Inside the closed optical box of a spectrophotometer, this part carries a 25 mm concave mirror in a round cell, 27 mm across. Measure from the seat plane, directly below the mirror's face: the optical axis is 17 mm up, and headroom is 33 mm. Two posts for 2.9 mm screws stand 11 mm in front, 8 mm either side of centre, and a rib 22 mm wide supports 7 mm behind. The cell's back is 9.5 mm behind the mirror's face. Three M3 screws on an 8 mm radius about the axis, one at the top, draw the cell from behind against a central spring of 20 N, which needs a 2 mm gap. Coarse focus needs at least 1 mm either way. Stray reflections must be kept down. Each product has two, so 6,000 are needed a year.

The spring and its three screws pull against each other through the upright, so the foot carries little but weight. One fold in 1.5 mm DC01 sheet is enough. Across the two lower screw holes 19.2 mm of width is left, and 20 N at 8 mm gives 160 / (19.2 x 1.5² / 6) = 22 MPa at most.

The upright's front face stands 11.5 mm behind the mirror's face, which leaves the 2 mm gap. It is 29.5 mm high, so 2.8 mm of metal remains above the top hole and it still clears the headroom. The foot reaches back over the rib and forward past the posts. Its two slots, 6 x 3.4 mm, let it slide 1.5 mm either way and turn a little for aim before the screws are tightened. The blank is laser cut, folded at an inside radius of one thickness, tumbled and blackened against reflections.

The part in build123d (millimetres):

```python
"""Mirror mount."""

from math import cos, radians, sin
from build123d import *

def polar(r, angle, about=(0, 0)):
    return about[0] + r * cos(radians(angle)), about[1] + r * sin(radians(angle))


def facing(point, way, x=None):
    return Plane(origin=point, x_dir=x, z_dir=way).location


SHEET = 1.5
BEAM_Z = 70
MIRROR_D = 25
MIRROR_T = 4
MOUNT_W, MOUNT_SCREWS, MOUNT_Z = 26, [(11, -8), (11, 8)], 53
CELL_T = 5.5
CELL_GAP = 2
TILT_SCREWS = [polar(8, angle) for angle in (90, 210, 330)]
MIRROR_BACK = facing((-MIRROR_T, 0, BEAM_Z - MOUNT_Z), (1, 0, 0), (0, 1, 0))


def strip(plane, points, t, width, r=None):
    """Sheet bent along the points, which lie on its right-hand face; r is the inside radius."""
    with BuildPart() as part:
        with BuildSketch(plane):
            with BuildLine():
                left = [(b[0] - a[0]) * (c[1] - b[1]) > (b[1] - a[1]) * (c[0] - b[0]) for a, b, c in zip(points, points[1:], points[2:])]
                FilletPolyline(*points, radius=[(r or t) + t * turn for turn in left])
                offset(amount=t, side=Side.LEFT)
            make_face()
        extrude(amount=width / 2, both=True)
    return part.part


def mirror_bracket(seat_z, room=0):
    back = -MIRROR_T - room - SHEET
    with BuildPart() as mount:
        add(strip(Plane.XZ, [(back, BEAM_Z - seat_z + MIRROR_D / 2), (back, 0), (18, 0)], SHEET, MOUNT_W))
        with BuildSketch():
            with Locations(*MOUNT_SCREWS):
                SlotOverall(6, 3.4)  # sets focus and aim
        extrude(amount=SHEET, mode=Mode.SUBTRACT)
    return mount.part


with BuildPart() as mount:
    add(mirror_bracket(MOUNT_Z, CELL_T + CELL_GAP))
    with Locations(*[MIRROR_BACK * Pos(screw) for screw in TILT_SCREWS]):
        Hole(1.7)

result = mount.part
```
